- Drives the hollow input of a robot's forearm reducer from a toothed belt.
- Datum: the shoulder on the reducer's input. Distances run outward from it.
- Reducer input: a 60 mm nose, 12.5 mm long, and six M3 threads on a 66 mm circle in the shoulder.
- Belt: HTD 5M, 9 mm wide, centred at 6.5 mm. The ratio needs 54 teeth.
- A 53 mm tube passes through the middle and turns at a different speed. A 53 × 72 × 8 mm lip seal must run on it, to keep the reducer's grease off the belt.
- A fixed cover begins at 25 mm.
- Load: 1.84 N m peak, at up to 2,200 rpm.
- 0 to 45 °C; 300 a year.

The belt pulls with only 1.84 / 0.043 = 43 N, so aluminium is strong enough, and it keeps the fast-turning inertia low. I turn the pulley from 6061-T6 tube, then cut the grooves.

The toothed rim is 12 mm wide for the 9 mm belt. A 60 mm bore centres it on the nose, and an 8.5 mm web takes the six screws.

The seal has to sit beyond the nose, so a hub 79.5 mm across carries on outward to 21 mm, 4 mm short of the cover. Its 72 mm bore holds the seal at the outer end, and the screw heads lie in the same bore behind it. That bore is turned in the same setting as the 60 mm one, so the seal runs true. Grease could still creep out along the nose and through the screw holes, so the face that lies on the shoulder takes liquid sealant.

The thinnest wall is 1.3 mm, between the 3.4 mm screw holes and the 60 mm bore, where the nose backs it. The next are 3.75 mm round the seal and 4.2 mm under the belt grooves.

CAD program (build123d, mm):

```python
"""J4 pulley. The shoulder on the reducer's input is at z = 164, and outward is -z."""

import math
from typing import NamedTuple
from build123d import *

UP = (0, 0, 1)
FAR = (0, 1, 0)
FRONT = (1, 0, 0)
STOCK = 2.5  # on cast faces that are machined
LEAD_IN = 0.5
CLEARANCE = {3: 3.4, 4: 4.5, 5: 5.5, 6: 6.6, 8: 9, 10: 11, 12: 13.5}


def spaced(count, start=0):
    return [start + 360 * k / count for k in range(count)]


def polar(radius, angle):
    return radius * math.cos(math.radians(angle)), radius * math.sin(math.radians(angle))


def facing(point, out):
    """The plane at a point that looks along out."""
    return Plane(point, x_dir=FAR if abs(out[0]) > 0.5 else FRONT, z_dir=out)


class Bolts(NamedTuple):
    """A bolt circle, or a dowel on one."""
    m: float
    pcd: float
    angles: list

    def on(self, centre):
        """Its points round z, y or x, whichever the centre's plane looks along."""
        return [tuple(centre.from_local_coords(polar(self.pcd / 2, a))) for a in self.angles]

    def at(self, z):
        return self.on(Plane.XY.offset(z))


class Cut(NamedTuple):
    """Like cuts along one direction, which machine() subtracts."""
    kind: str
    name: str
    points: list
    out: tuple
    d: float = 0
    depth: float = 0
    above: float = 0  # metal that stands over the mouth
    size: tuple = ()  # wide, high and corner radius, if it isn't round
    cored: float = 0  # the hole that is there before
    pitch: float = 0
    through: bool = False
    fit: str = ""


def drilled(name, points, out, d, depth, through=True):
    return Cut("drill", name, points, out, d, depth, through=through)


def cleared(name, points, out, m, depth):
    return drilled(name, points, out, CLEARANCE[m], depth)


BELT_PITCH = 5
BELT_LAND = 0.57
GROOVE_WIDE, GROOVE_DEEP = 3.1, 2.16


class Stage(NamedTuple):
    """A belt stage: teeth of the wheel, of the motor's pulley and of the belt."""
    wheel: int
    pulley: int
    belt: int

    @property
    def radii(self):
        return [teeth * BELT_PITCH / math.tau for teeth in (self.wheel, self.pulley)]

    @property
    def centres(self):
        r1, r2 = self.radii
        free = self.belt * BELT_PITCH - math.pi * (r1 + r2)
        return (free + math.sqrt(free ** 2 - 8 * (r1 - r2) ** 2)) / 4


J4_STAGE = Stage(54, 30, 92)
J4_BELT_X = 157.5
HOLLOW_NOSE_D = 60
HOLLOW_SHOULDER = -29
HOLLOW_OUTPUT = 14
HOLLOW_FRONT = 21
HOLLOW_SLEEVE_BOLTS = Bolts(3, 66, spaced(6))
J4_SEAT_X = 193
J4_CASE_X, J4_OUTPUT_X, J4_SLEEVE_X = (J4_SEAT_X + x for x in (HOLLOW_FRONT, HOLLOW_OUTPUT, HOLLOW_SHOULDER))
LINER_D = 53
INPUT_SEAL, INPUT_SEAL_X = (LINER_D, 72, 8), 143  # in the pulley's hub: it runs on the 53 mm tube, and keeps the reducer's grease from the belt


def at_z(z):
    return Plane.XY.offset(z)


def loop(circles, inset=0):
    """The face inside a string drawn counter-clockwise round circles (u, v, radius); a negative radius is a hollow."""
    rings = [(Vector(u, v), r - inset) for u, v, r in circles]
    pairs = list(zip(rings, rings[1:] + rings[:1]))
    normals = [math.atan2((b - a).Y, (b - a).X) - math.acos((r - s) / (b - a).length) for (a, r), (b, s) in pairs]
    point = lambda centre, radius, angle: centre + Vector(math.cos(angle), math.sin(angle)) * radius
    sides = []
    for k, ((a, r), (b, s)) in enumerate(pairs):
        sweep = (normals[k] - normals[k - 1]) % math.tau - (math.tau if r < 0 else 0)
        sides.append(Edge.make_three_point_arc(*(point(a, r, normals[k] - sweep * part) for part in (1, 0.5, 0))))
        sides.append(Edge.make_line(point(a, r, normals[k]), point(b, s, normals[k])))
    return Face(Wire(sides))


def outline(corners, inset=0):
    """The face inside corners (u, v, radius), counter-clockwise, moved in by inset."""
    circles = []
    for before, (u, v, radius), after in zip(corners[-1:] + corners, corners, corners[1:] + corners[:1]):
        a, b = (Vector(u, v) - Vector(before[:2])).normalized(), (Vector(after[:2]) - Vector(u, v)).normalized()
        turn = math.atan2(a.cross(b).Z, a.dot(b))
        radius = max(radius - inset, 1) if turn > 0 else min(-radius - inset, -1)
        centre = Vector(u, v) + Vector(-(a + b).Y, (a + b).X).normalized() * ((radius + inset) / math.cos(turn / 2))
        circles.append((centre.X, centre.Y, radius))
    return loop(circles)


def oblong(size, at=(0, 0)):
    wide, high, radius = size
    return [(at[0] + u * wide / 2, at[1] + v * high / 2, radius) for u, v in ((-1, -1), (1, -1), (1, 1), (-1, 1))]


def section(profile):
    return Face(Wire.make_polygon([(r, 0, z) for r, z in profile]))


def spin(profile, place=Plane.XY, mode=Mode.ADD):
    """Revolves a profile (radius, z) about the z of place."""
    revolve(place * section(profile), axis=Axis(place.origin, place.z_dir), mode=mode)


def broken(profile, size=LEAD_IN):
    """The profile, counter-clockwise, with a chamfer on each square outside corner."""
    points = []
    for before, corner, after in zip(profile[-1:] + profile, profile, profile[1:] + profile[:1]):
        a, b = Vector(corner) - Vector(before), Vector(after) - Vector(corner)
        if corner[0] > 0 and a.normalized().cross(b.normalized()).Z > 0.99 and min(a.length, b.length) > 2.5 * size:
            points += [tuple(Vector(corner) + way.normalized() * size)[:2] for way in (-a, b)]
        else:
            points.append(corner)
    return points


def cutters(cut):
    """What one of the cuts takes away, with its mouth at the origin."""
    plug = lambda d, low, high: Solid.make_cylinder(d / 2, high - low, Plane((0, 0, low)))
    r, over = cut.d / 2, cut.above + 0.5
    if cut.kind == "face":
        return Solid.make_box(*cut.size[:2], cut.above, Plane((-cut.size[0] / 2, -cut.size[1] / 2, 0)))
    if cut.kind == "spigot":  # a ring faced off round a spigot
        return Solid.revolve(section([(cut.cored / 2, 0), (r, 0), (r, over), (cut.cored / 2 - LEAD_IN - 0.5, over), (cut.cored / 2, cut.above - LEAD_IN)]), 360, Axis.Z)
    if cut.kind == "seat":
        return Solid.revolve(section([(0, -cut.depth), (r, -cut.depth), (r, -LEAD_IN), (r + LEAD_IN + 0.2, 0.2), (0, 0.2)]), 360, Axis.Z)
    if cut.kind == "back":  # faced from behind, through a bore
        return plug(cut.d, -cut.depth - 2 * STOCK, -cut.depth)
    if cut.kind == "tap" and not cut.through:
        core, floor = r - cut.pitch / 2, -cut.depth - 3 * cut.pitch
        return Solid.revolve(section([(0, floor), (core, floor), (core, -cut.depth), (r, -cut.depth), (r, over), (0, over)]), 360, Axis.Z)
    if cut.size:
        return Solid.extrude(at_z(-cut.depth) * outline(oblong(cut.size)), (0, 0, cut.depth + over))
    return plug(cut.d, -cut.depth - 0.5 * cut.through, over)


def machine(cuts):
    for cut in cuts:
        add([facing(point, cut.out) * cutters(cut) for point in cut.points], mode=Mode.SUBTRACT)


def tip_radius(teeth):
    return teeth * BELT_PITCH / math.tau - BELT_LAND


def grooves(teeth, start, end):
    """HTD 5M grooves, the first on +x."""
    with BuildSketch(at_z(start), mode=Mode.PRIVATE) as gaps:
        with PolarLocations(tip_radius(teeth) - GROOVE_DEEP + GROOVE_WIDE, teeth):
            SlotOverall(2 * GROOVE_WIDE, GROOVE_WIDE)
    extrude(gaps.sketch, amount=end - start, mode=Mode.SUBTRACT)


J4_WHEEL_X, J4_WHEEL_WEB, J4_WHEEL_HUB, J4_WHEEL_R = (J4_BELT_X - 5.5, J4_SLEEVE_X), J4_SLEEVE_X - 8.5, 79.5, tip_radius(J4_STAGE.wheel)
J4_WHEEL_PROFILE = broken([(INPUT_SEAL[1] / 2, INPUT_SEAL_X), (J4_WHEEL_HUB / 2, INPUT_SEAL_X), (J4_WHEEL_HUB / 2, J4_WHEEL_X[0]), (J4_WHEEL_R, J4_WHEEL_X[0]), (J4_WHEEL_R, J4_SLEEVE_X),
                           (HOLLOW_NOSE_D / 2, J4_SLEEVE_X), (HOLLOW_NOSE_D / 2, J4_WHEEL_WEB), (INPUT_SEAL[1] / 2, J4_WHEEL_WEB)], 0.3)
J4_WHEEL_CUTS = [cleared("screws", HOLLOW_SLEEVE_BOLTS.at(J4_SLEEVE_X), UP, 3, J4_SLEEVE_X - J4_WHEEL_WEB)]

with BuildPart() as pulley:
    spin(J4_WHEEL_PROFILE)
    grooves(J4_STAGE.wheel, *J4_WHEEL_X)
    machine(J4_WHEEL_CUTS)

result = pulley.part
```
